Each plastic lid on a sprayer is 570 mm deep, 3 mm thick and hung on two 10 N m friction hinges, and this part spreads a hinge's torque from the lid's low rear wall into its roof. Inside the lid, wall and roof meet at 97° with a 9 mm radius, about 54 mm above the lid's lower edge. The hinge's two M5 screws come through the wall 28 mm apart and 20.5 mm above that edge. A stiffening bow crosses the roof some 325 mm from the wall. Elastic glue bonds this part to the lid. The lid is held open at 70° in the wind, gets warm in the sun, and has to stay light to lift. Allow for 800 a year.

Without help, 10 N m would enter a 3 mm plastic wall at two screws and bend it. A metal angle inside the corner carries it round to the roof, where a long leg presses over a wide area. That is while the hinge holds the lid up. When someone lifts the lid, or a gust pushes it against its open stop, the torque turns round and pulls the leg away from the roof, so the leg must be glued along its whole length. The glue is elastic because the plastic grows more in the sun than the aluminium.

I use 5052-H32 flat bar, 50 × 6 mm, bent once to 97°. It is light, does not rust and bends cold. The hinge's torque gives at most 10,000 / 234 mm³ = 43 MPa, across the screw holes, which leaves room for gusts. Flat bar needs only a saw, one bend and a drilling jig.

The short leg is 50 mm, nearly the wall's height, and has two 5.5 mm holes for the hinge screws, so these clamp the wall between metal on both sides. The long leg runs 230 mm along the roof, about 40 % of the lid's depth, and stops well before the bow. The bend is 9 mm inside and 15 mm outside, so it clears the lid's 9 mm corner and both legs lie flat.

CAD program (OpenSCAD, mm):

```openscad
// Lid arm.

$fn = 96;

CLEAR_5 = 5.5;
HINGE_SCREW = 14;
LID_WALL = 3;
LID_DRAFT = 5;
LID_ROOF = [[0, 57], [342, 71]];
LEAF_FACE = 4.5;
LEAF_SCREW = 26;
LID_RISE = 5;
LID_ARM = [6, 50];  // leads the hinge's torque into the roof
LID_ARM_LEGS = [50, 230];
LID_ARM_R = 9;
LID_SET = LEAF_FACE / cos(LID_DRAFT) + LID_RISE * tan(LID_DRAFT);
SIDES = [-1, 1];

// x and z of the hinge's screws, on the outside of the lid's wall
LID_HOLE = [
    LEAF_FACE * cos(LID_DRAFT) + LEAF_SCREW * sin(LID_DRAFT) - LID_SET,
    LEAF_SCREW * cos(LID_DRAFT) - LEAF_FACE * sin(LID_DRAFT) - LID_RISE
];
ROOF_SLOPE = atan2(LID_ROOF[1][1] - LID_ROOF[0][1], LID_ROOF[1][0]);
UP_WALL = [sin(LID_DRAFT), cos(LID_DRAFT)];
UP_ROOF = [cos(ROOF_SLOPE), sin(ROOF_SLOPE)];
off_wall = [UP_WALL[1], -UP_WALL[0]];
off_roof = [UP_ROOF[1], -UP_ROOF[0]];

// The point (x, z) that lies depth inside both the hinge wall and the roof.
function corner(depth) =
    off_wall * depth
    + UP_WALL * ((depth - (off_wall * depth - LID_ROOF[0]) * off_roof) / (UP_WALL * off_roof));

// Foot, rounded corner and tip (x, z) of a line that runs inset from the lid's hinge wall and its roof.
function lid_arm_line(inset, steps = 32) =
    let (
        heel = corner(LID_WALL),
        r = LID_ARM_R + LID_ARM[0] - inset,
        centre = corner(LID_WALL + inset + r),
        from = 180 - LID_DRAFT,
        to = 90 + ROOF_SLOPE
    )
    concat(
        [heel - UP_WALL * LID_ARM_LEGS[0] + off_wall * inset],
        [for (i = [0:steps])
            let (a = from + (to - from) * i / steps)
            centre + r * [cos(a), sin(a)]],
        [heel + UP_ROOF * LID_ARM_LEGS[1] + off_roof * inset]
    );

function reversed(points) = [for (i = [len(points) - 1:-1:0]) points[i]];

module lid_arm() {
    t = LID_ARM[0];
    width = LID_ARM[1];
    difference() {
        rotate([90, 0, 0])
            linear_extrude(width, center = true)
                polygon(concat(lid_arm_line(0), reversed(lid_arm_line(t))));
        for (s = SIDES)
            translate([LID_HOLE[0], s * HINGE_SCREW, LID_HOLE[1]])
                rotate([0, 90 + LID_DRAFT, 0])
                    cylinder(d = CLEAR_5, h = LID_WALL + 2 * t);
    }
}

lid_arm();
```
